The first gear of a small servo sits on the motor's shaft and turns at up to 16,000 rpm with 2.0 mN m at stall. The shaft is 0.8 mm, with a knurl of 0.88 mm from 0.9 to 2.4 mm above the motor's front face; the motor's boss ends at 0.8 mm, and a pocket of 2.8 mm diameter closes over the shaft at 2.6 mm. The pinion drives a plastic wheel of 57 teeth, module 0.2, 20 degrees, shift -0.45, at 6.6 mm centres, which lies between 1.2 and 2.2 mm and can lift by 0.2 mm. Our finest hob is module 0.3, and 30,000 pinions are needed a year.

A 6.6 mm centre distance and a 57-tooth wheel of module 0.2 leave nine teeth for the pinion. So few teeth would be undercut, and a shift of +0.45 removes nearly all of that. It also matches the wheel's shift, so the centres stay standard.

Module 0.2 is too fine for our hobs, so the teeth come ready-made on drawn brass pinion wire. It is drilled, chamfered, parted off and tumbled. Brass is strong enough, as the tooth force is only 2.0 / 0.9 = 2.2 N.

The outside is 2.38 mm, which clears the 2.8 mm pocket. The 0.8 mm bore is pressed over the 0.88 mm knurl, and 0.34 mm of brass remains under the tooth roots. At 1.5 mm long, the pinion covers the wheel's whole width, uses the full knurl and stays clear of the boss and the pocket's roof.

CAD program (FreeCAD, mm):

```python
"""Motor pinion; z = 0 is its lower end, 0.9 mm above the motor's front face."""

from math import acos, cos, pi, radians, sin, tan

import FreeCAD as App
import Part
from FreeCAD import Vector

PRESSURE_ANGLE = 20


class Gear:
    def __init__(self, module, teeth, shift, backlash):
        self.module = module
        self.teeth = teeth
        self.shift = shift
        self.backlash = backlash

    @property
    def tip_r(self):
        return self.module * (self.teeth / 2 + 1 + self.shift)

    @property
    def root_r(self):
        return self.module * (self.teeth / 2 - 1.25 + self.shift)


PINION_0 = Gear(0.2, 9, 0.45, 0)
BREAK = 0.1
PINION_0_H = 1.5
MOTOR_SHAFT = 0.8


def turned(profile):
    """The half section of a round piece, from (radius, z) points."""
    points = [Vector(r, 0, z) for r, z in profile]
    return Part.Face(Part.makePolygon(points + points[:1]))


def tooth_gaps(gear):
    """The involute gaps of a spur gear with a tooth on +X."""
    angle = radians(PRESSURE_ANGLE)
    base_r = gear.module * gear.teeth / 2 * cos(angle)
    half_tooth = (pi / 2 + 2 * gear.shift * tan(angle) - gear.backlash / gear.module) / gear.teeth + tan(angle) - angle

    def flank(r, side, out=1):
        roll = acos(min(base_r / r, 1))
        turn = side * (pi / gear.teeth - half_tooth + tan(roll) - roll)
        return Vector(out * r * cos(turn), out * r * sin(turn), 0)

    start_r, end_r = max(base_r, gear.root_r), gear.tip_r + 0.02 * gear.module
    mid_r = (start_r + end_r) / 2
    edges = [Part.Arc(flank(start_r, 1), flank(mid_r, 1), flank(end_r, 1)).toShape()]
    edges += Part.makePolygon([flank(end_r, 1), flank(end_r, 1, 1.15), flank(end_r, -1, 1.15), flank(end_r, -1)]).Edges
    edges.append(Part.Arc(flank(end_r, -1), flank(mid_r, -1), flank(start_r, -1)).toShape())
    if start_r > gear.root_r:
        edges.append(Part.makeLine(flank(start_r, -1), flank(gear.root_r, -1)))
    edges.append(Part.Arc(flank(gear.root_r, -1), Vector(gear.root_r, 0, 0), flank(gear.root_r, 1)).toShape())
    if start_r > gear.root_r:
        edges.append(Part.makeLine(flank(gear.root_r, 1), flank(start_r, 1)))
    gap = Part.Face(Part.Wire(edges))
    return [gap.rotated(Vector(0, 0, 0), Vector(0, 0, 1), (i + 0.5) * 360 / gear.teeth) for i in range(gear.teeth)]


def ring_profile(bore_r, outer_r, height, outer_break=BREAK):
    """Half section of a plain blank with a chamfered bore and broken rim."""
    return [(bore_r + BREAK, 0), (outer_r - outer_break, 0), (outer_r, outer_break), (outer_r, height - outer_break), (outer_r - outer_break, height), (bore_r + BREAK, height), (bore_r, height - BREAK), (bore_r, BREAK)]


pinion = turned(ring_profile(MOTOR_SHAFT / 2, PINION_0.tip_r, PINION_0_H)).revolve(Vector(0, 0, 0), Vector(0, 0, 1), 360)
# The blank's seam goes in a gap, clear of the teeth
pinion = pinion.rotated(Vector(0, 0, 0), Vector(0, 0, 1), 180 / PINION_0.teeth)
pinion = pinion.cut([gap.extrude(Vector(0, 0, PINION_0_H)) for gap in tooth_gaps(PINION_0)])

result = pinion
Part.show(result)
```
